On a robot's turning turret, a cable harness lies in a tray that needs a side wall against spatter. Seen from above, with the turning axis as datum, the edge to be closed runs through (130, −214), (130, −252), (−116, −252), (−214, −64), (−222, 30), (−178, 112) and (−108, 132) mm. The tray's floor is at z 221, and at 222 near the last point; a 1.9 mm lid lies from 285 to 286.9, and wall and lid are lifted off together. The lid has the same edge, but on the side at x 130 it ends at y −246. Two clips for a 15 mm welding cable are screwed on with M5, at x −92, z 268 and x 60, z 272, on the long straight side at y −252. Need: 1,500 a year.

One strip can follow the whole edge, so the wall is a single length of 1.9 mm DC01, laser-cut and bent five times with a 5 mm inner radius. Separate pieces would add upright seams for spatter to get through.

The sheet lies outside the given line, so the lid drops in between, and both end flush at z 286.9, where they are welded. Thickness equals the lid's, which suits a weld along their common edge. At x 130 the strip's last 32 mm, from y −246 to −214, have no lid beside them and are held by the bend alone.

Its lower edge stops at z 222.5, or 0.5 to 1.5 mm above the tray. The cover then rests on its lid, not on the strip.

For the clips, there are two 7 mm holes. Sheet this thin is too little for an M5 thread, so nuts are welded on behind them. These are hexagon weld nuts to DIN 929, whose centring collar is 7 mm across and sits in the hole. The usual 5.5 mm clearance hole for M5 would be 1.5 mm too small for it.

The model, in OpenSCAD:

```openscad
// Cable skirt.

$fn = 96;
eps = 0.01;

WELD_NUT_HOLE = 7;  // for the centring collar of an M5 weld nut, DIN 929
SHEET = 1.9;
DRUM_TOP = 222;
DECK_Z = 284;
TROUGH = [[-108, 132], [-178, 112], [-222, 30], [-214, -64], [-116, -252], [130, -252], [130, -214]];  // the cable cover's skirt
LID_Z = DECK_Z + 1;
BEND_R = 5;  // inside the bends
SKIRT_Y = TROUGH[4].y;
SKIRT_CLIPS = [[-92, 268], [60, 272]];  // for the welding cable

function polar(r, angle, at = [0, 0]) = at + r * [cos(angle), sin(angle)];

function heading(a, b) = atan2(b.y - a.y, b.x - a.x);

// The round of a left-hand bend at corner b, on the face that lies `out` to the right of the path.
function bend(a, b, c, r, out) =
    let (
        come = heading(a, b),
        turn = heading(b, c) - come,
        centre = polar(r / cos(turn / 2), come + turn / 2 + 90, b),
        steps = ceil($fn * turn / 360)
    )
    [for (i = [0 : steps]) polar(r + out, come - 90 + turn * i / steps, centre)];

// One face of the bent sheet, from end to end.
function face(path, r, out) =
    let (n = len(path))
    concat(
        [polar(out, heading(path[0], path[1]) - 90, path[0])],
        [for (i = [1 : n - 2]) each bend(path[i - 1], path[i], path[i + 1], r, out)],
        [polar(out, heading(path[n - 2], path[n - 1]) - 90, path[n - 1])]
    );

function reversed(points) = [for (i = [len(points) - 1 : -1 : 0]) points[i]];

module bent_section(path, t, r) {
    polygon(concat(face(path, r, t), reversed(face(path, r, 0))));
}

difference() {
    translate([0, 0, DRUM_TOP + 0.5])
        linear_extrude(LID_Z + SHEET - DRUM_TOP - 0.5)
            bent_section(TROUGH, SHEET, BEND_R);

    for (clip = SKIRT_CLIPS)
        translate([clip[0], SKIRT_Y + eps, clip[1]])
            rotate([90, 0, 0])
                cylinder(d = WELD_NUT_HOLE, h = SHEET + 2 * eps);
}
```
